A dispensing robot's base has a service window in its right side, 286 wide and 96 high with 8 mm corners, and we need a lid for it, 300 a year. Taking the window's centre as datum, M4 threads wait in the wall at ±155 along and ±37 up, and the flat of the wall runs 179 mm to the rear, 183 to the front, 62 up and 68 down. The lid comes off only for service, must keep glue drips and fingers out, and is brushed by people's hands and sleeves.

The lid only has to cover and stay put, so it is a flat plate of 1.5 mm steel, laser-cut and powder coated. It needs no fold.

At 330 x 112 it laps the wall by 22 mm at each end and by 8 above and below. The ends need the larger lap because the screws sit there: the holes are 12 mm outside the window and 10 from the lid's edge, so the threads in the wall do not narrow the opening.

The four holes are 4.5 mm for M4, enough play to take up the coat and the positions of the threads. Corners are rounded 4 mm and the outer edges broken 0.3 mm on both faces, since the lid stands proud of the wall where sleeves pass.

CAD program (FreeCAD, mm):

```python
"""Hatch."""

import FreeCAD as App
import Part
from FreeCAD import Vector

SHEET = 1.5
BRUSHED_EDGE = 0.3  # on covers that are too large for the tumbler
CLEAR = {3: 3.4, 4: 4.5, 5: 5.5, 6: 6.6, 8: 9}
BOTH = (-1, 1)
HATCH_SIZE = (330, 112)
HATCH_SCREWS = [(a * 155, b * 37) for a in BOTH for b in BOTH]


def level(z, points):
    return [Vector(x, y, z) for x, y in points]


def holes(part, seats, d, depth):
    return part.cut([Part.makeCylinder(d / 2, depth, seat - Vector(0, 0, depth)) for seat in seats])


def break_cut_edges(part):
    """Breaks a cover's free cut edges on both faces; round holes lie under heads and nuts. The brush leaves a small round, drawn as a chamfer."""
    cut = [e for e in part.Edges if len(e.Vertexes) == 2 and abs(e.CenterOfMass.z - SHEET / 2) > 0.01]
    return part.makeChamfer(BRUSHED_EDGE, cut)


def make_hatch():
    """Opens on the drivers, the Y guides and the Y belt's jack screw."""
    length, width = HATCH_SIZE
    p = Part.makeBox(length, width, SHEET, Vector(-length / 2, -width / 2, 0))
    corners = [e for e in p.Edges if abs(e.CenterOfMass.z - SHEET / 2) < 0.01]
    p = p.makeFillet(4, corners)
    p = holes(p, level(SHEET, HATCH_SCREWS), CLEAR[4], SHEET)
    return break_cut_edges(p)


result = make_hatch()
Part.show(result)
```
